The body of a small rover is an eight-sided welded hull, and this piece closes the lower half of its front. Its outer face is 298 mm wide between two neighbours that turn away at 45 degrees, and 195 mm high. A 10 mm deck is welded to its back, flush with the top edge; an upper wall, set back 3 mm, stands on that edge. A suspension beam 20 mm thick passes through, centred 24 mm right of the middle seen looking forward. It pivots 178 mm behind the outer face, 45 mm above the lower edge, and at full swing its top reaches 110 mm above that edge. Behind the opening a plastic hood on the floor shuts the beam off from the electronics. A foam strip round the hood's mouth presses on this piece's back; the mouth is 34.6 mm wide inside, centred 22 mm right of the middle, and its top lies 127.5 mm above the lower edge. The hull is lowered over the beam from above. Expect stones, dust and a hand's push of 100 N; three are needed a year.

The beam is already in place when the hull comes down, so the opening has to be a slot from the lower edge, not a window. I make it 28 mm wide, which leaves 4 mm on each side of the beam, and 125 mm high, which leaves 15 mm above it at full swing. The upper corners have 8 mm radii that a cutter leaves anyway. The slot stays inside the hood's mouth, by 1.3 mm at the right, 5.3 mm at the left and 2.5 mm at the top, so the foam bears on whole plate all round. Above the slot 70 mm of plate still ties the two sides together.

The plate is 5052, which welds well, and 10 mm thick to match the deck, so both edges heat alike. That also gives the set-back upper wall 7 mm of edge to stand on. The ends are mitred at 22.5 degrees, half of the corner's turn, so that each joint closes over the full thickness. At three a year the plate is simply cut and milled; no tooling is needed.

The model, in build123d:

```python
"""Lower front wall."""

from math import cos, radians, tan
from build123d import *

WHEEL_R = 155
EYE_Z = 78
FRONT_SEAT_Y = -64
REAR_SEAT_Y = 38
HEAD_BLOCK = 58
HEAD_DEPTH = 61
LEG_FLANGE_T = 6
LEG_AXIS_Z = HEAD_BLOCK / 2 - LEG_FLANGE_T - HEAD_DEPTH
SIDE_ARM_L = 290
SIDE_LEAN = 15
PIVOT_X = -190
BEAM_T = 20
BEAM_H = 42
PIVOT_Z = WHEEL_R + SIDE_ARM_L * cos(radians(SIDE_LEAN))
FRONT_BEAM_Y, REAR_BEAM_Y = FRONT_SEAT_Y + EYE_Z + BEAM_T / 2, REAR_SEAT_Y - EYE_Z - BEAM_T / 2
SHAFT_SPACER = (35, 2)
BODY_X = 368
BODY_Y = 245
CORNER = 96
BELLY_Z = 390
SEAM_Z = 585
MITRE = 22.5
WALL = 10
FLOOR_T = 15
BEAM_GAP = 4.5
FRONT_SLOT_TOP = 515
SLOT_PLAY = 4
PANEL_Z = 533
PANEL_WINDOW = (120, 46)
PANEL_SCREWS = (136, 44)
DOWN = (Align.CENTER, Align.CENTER, Align.MAX)


def facing(origin, z, x=None):
    return Plane(origin, x_dir=x, z_dir=z).location


def holes(places, d, depth):
    with Locations(*places):
        Cylinder(d / 2, depth, align=DOWN, mode=Mode.SUBTRACT)


def octagon(inset):
    cut = CORNER - inset * (2 - 2 ** 0.5)
    x, y = BODY_X - inset, BODY_Y - inset
    return [(x, y - cut), (x - cut, y), (cut - x, y), (-x, y - cut), (-x, cut - y), (cut - x, -y), (x - cut, -y), (x, cut - y)]


def wall_sides(inset):
    """Each wall's outer length and place, from the right rear corner round by the right side; x along it (on the front wall to the left, seen looking forward), y into the body."""
    points = [Vector(p) for p in octagon(inset)]
    return [((b - a).length, facing((a + b) / 2, (0, 0, 1), b - a)) for a, b in zip(points, points[1:] + points[:1])]


LOWER_WALLS = wall_sides(0)
RIGHT_WALL = 1
FRONT_WALL = 3
LEFT_WALL = 5
REAR_WALL = 7
LOWER_H = SEAM_Z - BELLY_Z
BLOCK_NOTCH = (SHAFT_SPACER[0] + 2 * SLOT_PLAY, PIVOT_Z + SHAFT_SPACER[0] / 2 + SLOT_PLAY - BELLY_Z, 20)
NOTCHES = {RIGHT_WALL: (-PIVOT_X, *BLOCK_NOTCH), LEFT_WALL: (PIVOT_X, *BLOCK_NOTCH), FRONT_WALL: (-FRONT_BEAM_Y, BEAM_T + 2 * SLOT_PLAY, FRONT_SLOT_TOP - BELLY_Z, 8),
           REAR_WALL: (REAR_BEAM_Y, BEAM_T + 2 * BEAM_GAP, FLOOR_T + BEAM_H + BEAM_GAP, 6)}  # place, width, height, corner radius
LEG_RELIEF, LEG_RELIEF_DEPTH = (REAR_SEAT_Y - LEG_AXIS_Z, 50, 10, 6), 6  # in the rear wall's lower edge, for the cables of the tucked leg
PANEL_PLACE = facing((0, 0, PANEL_Z - BELLY_Z), (0, -1, 0), (1, 0, 0))
PANEL_HOLES = GridLocations(*PANEL_SCREWS, 2, 2).locations


def wall_plan(length, thickness=WALL):
    back = length / 2 - thickness * tan(radians(MITRE))
    with BuildSketch() as plan:
        Polygon((-length / 2, 0), (length / 2, 0), (back, thickness), (-back, thickness), align=None)
    return plan.sketch


def edge_cut(x, width, height, radius):
    with BuildSketch(Plane.XZ) as notch:
        with Locations((x, -radius)):
            RectangleRounded(width, height + radius, radius, align=(Align.CENTER, Align.MIN))
    return notch.sketch


def notch_outline(side):
    return edge_cut(*NOTCHES[side])


side = FRONT_WALL

with BuildPart() as wall:
    extrude(wall_plan(LOWER_WALLS[side][0]), amount=LOWER_H)
    if side in NOTCHES:
        extrude(notch_outline(side), amount=-WALL, mode=Mode.SUBTRACT)
    if side == REAR_WALL:
        with BuildSketch(PANEL_PLACE):
            RectangleRounded(*PANEL_WINDOW, 8)
        extrude(amount=-WALL, mode=Mode.SUBTRACT)
        holes([PANEL_PLACE * hole for hole in PANEL_HOLES], 4, WALL)
        extrude(edge_cut(*LEG_RELIEF), amount=-LEG_RELIEF_DEPTH, mode=Mode.SUBTRACT)

result = wall.part
```
